This is the hub of a rover's rocker, where two leg tubes meet the axle. Measure from the axle's axis.

The axle ends in a hexagon, 20 mm across flats, one corner up. Its shoulder bears on the hub's inner face and a 34 mm cap on the outer, 40 mm apart. Up to 100 N m passes through the hexagon, and the joint may have no play in service. One tube runs forward and down at 23°, the other aft and down at 12°. Both are 50 × 40 mm outside with 2 mm walls, start 35 mm from the axis, and take M5 screws from both sides, 16 mm from their ends and 17 mm either side of their middle. A wheel shock of 310 N acts 520 mm ahead and 100 mm outboard. Three 6.5 mm cables come up inside the tubes, one from the front and two from the rear, and must leave upward. Outdoor use; two a year.

Two tubes at odd angles, a hexagon and a cable way in one piece: at two a year I mill it from a block of 6061. Welded tubes would lose their temper just where the wheel's moment is greatest.

Each arm steps down to a spigot 45.7 × 35.7 mm and 32 mm long, which leaves 0.15 mm all round for epoxy. M5 threads in both flanks clamp the joint while it cures and back up the bond. A 24 mm slot forks each spigot and opens the tube to the hub; it stops 19 mm from the axis, so some 7 mm of metal stays round the hexagon. Two 18 mm holes from the top, 26 mm ahead and behind, meet the slots and let the cables out.

The hexagon is broached right through from a 20.5 mm pilot hole. Retainer on assembly takes up the fit.

The part in FreeCAD (millimetres):

```python
"""Rocker node."""

import math

import FreeCAD as App
import Part
from FreeCAD import Vector

LEAD_IN = 0.5
LEG_SLOPE = 23
REAR_SLOPE = 12
TUBE_H, TUBE_W, TUBE_T = 50, 40, 2
NODE_NECK = 35
SPIGOT_L, SPIGOT_PLAY, SPIGOT_NOTCH, SPIGOT_SCREW_V = 32, 0.3, 24, 17  # epoxy fills the play
SPIGOT_H, SPIGOT_W = TUBE_H - 2 * TUBE_T - SPIGOT_PLAY, TUBE_W - 2 * TUBE_T - SPIGOT_PLAY
CABLE_HOLE_D, CABLE_HOLE_Y, CABLE_HOLE_FLOOR = 18, 26, -8
AXLE_HEX = 20
HEX_PILOT = 20.5
PITCH = {2: 0.4, 3: 0.5, 4: 0.7, 5: 0.8, 6: 1, 8: 1.25}
O = Vector(0, 0, 0)
Y = Vector(0, 1, 0)
Z = Vector(0, 0, 1)
SIDES = (1, -1)

ROCKER_ARMS = (180 + LEG_SLOPE, -REAR_SLOPE)  # angles about z


def prism(edges, width):
    """A closed profile in XY, extruded evenly to both sides of it."""
    face = Part.Face(Part.Wire(edges))
    return face.extrude(Z * width).translated(Z * (-width / 2))


def tapped_both_ends(x, y, d, width, depth=10):
    """A core hole through a piece that lies about z = 0, with a thread at each end."""
    return [
        Part.makeCylinder((d - PITCH[d]) / 2, width, Vector(x, y, -width / 2)),
        Part.makeCylinder(d / 2, depth, Vector(x, y, width / 2 - depth)),
        Part.makeCylinder(d / 2, depth, Vector(x, y, -width / 2)),
    ]


def hex_bore(width):
    """For the rocker axle, with a corner upward."""
    corner = AXLE_HEX / 2 / math.cos(math.radians(30))
    points = [
        Vector(corner * math.cos(math.radians(a)), corner * math.sin(math.radians(a)), 0)
        for a in range(0, 361, 60)
    ]
    points[-1] = points[0]
    tools = [
        prism(Part.makePolygon(points).Edges, width),
        Part.makeCylinder(HEX_PILOT / 2, width, Vector(0, 0, -width / 2)),
    ]
    tools += lead_ins(HEX_PILOT, width)
    return [tool.rotated(O, Z, 90) for tool in tools]


def lead_ins(d, width):
    """Chamfers the mouths of a bore."""
    small, large = d / 2 - LEAD_IN, d / 2 + LEAD_IN
    return [
        Part.makeCone(small, large, 2 * LEAD_IN, Vector(0, 0, width / 2 - 2 * LEAD_IN)),
        Part.makeCone(large, small, 2 * LEAD_IN, Vector(0, 0, -width / 2)),
    ]


def spigot(angle, neck, notch, width=TUBE_W):
    """Steps an arm down to the tube's inside, forks it from notch on, and taps it for the tube's screws."""
    r = SPIGOT_NOTCH / 2
    start, end = notch + r, notch + 100
    a, b = Vector(start, r, 0), Vector(start, -r, 0)
    c, d = Vector(end, -r, 0), Vector(end, r, 0)
    fork = [
        Part.Arc(a, Vector(notch, 0, 0), b).toShape(),
        Part.LineSegment(b, c).toShape(),
        Part.LineSegment(c, d).toShape(),
        Part.LineSegment(d, a).toShape(),
    ]
    tools = [prism(fork, width)]
    h = SPIGOT_H + 0.2
    for z in (SPIGOT_W / 2, -SPIGOT_W / 2 - width):
        tools.append(Part.makeBox(SPIGOT_L + 1, h, width, Vector(neck, -h / 2, z)))
    for s in SIDES:
        tools += tapped_both_ends(neck + SPIGOT_L / 2, s * SPIGOT_SCREW_V, 5, SPIGOT_W)
    return [tool.rotated(O, Z, angle) for tool in tools]


def node_body():
    """Both arms, with a lead-in at each tip, and a round back between them."""
    h, tip = SPIGOT_H / 2, NODE_NECK + SPIGOT_L
    leg, rear = [App.Rotation(Z, angle) for angle in ROCKER_ARMS]
    half = math.radians((180 - LEG_SLOPE - REAR_SLOPE) / 2)
    corner = rear.multVec(Vector(h / math.tan(half), -h, 0))  # where the undersides meet
    arm_end = [(tip - 1, h), (tip, h - 1), (tip, 1 - h), (tip - 1, -h)]

    points = [rear.multVec(Vector(0, h, 0))]
    points += [rear.multVec(Vector(x, y, 0)) for x, y in arm_end]
    points.append(corner)
    points += [leg.multVec(Vector(x, y, 0)) for x, y in arm_end]
    points.append(leg.multVec(Vector(0, -h, 0)))

    edges = Part.makePolygon(points).Edges
    edges.append(Part.Arc(points[-1], Vector(0, h, 0), points[0]).toShape())
    body = prism(edges, TUBE_W)
    return body.makeFillet(8, [e for e in body.Edges if e.CenterOfMass.distanceToPoint(corner) < 0.01])


def make_rocker_node():
    node = node_body()
    tools = []
    for angle in ROCKER_ARMS:
        tools += spigot(angle, NODE_NECK, 19)
    tools += hex_bore(TUBE_W)
    for s in SIDES:
        tools.append(Part.makeCylinder(
            CABLE_HOLE_D / 2, TUBE_H / 2 - CABLE_HOLE_FLOOR, Vector(s * CABLE_HOLE_Y, CABLE_HOLE_FLOOR, 0), Y))
    for tool in tools:
        node = node.cut(tool)
    return node.removeSplitter()


result = make_rocker_node()
Part.show(result)
```
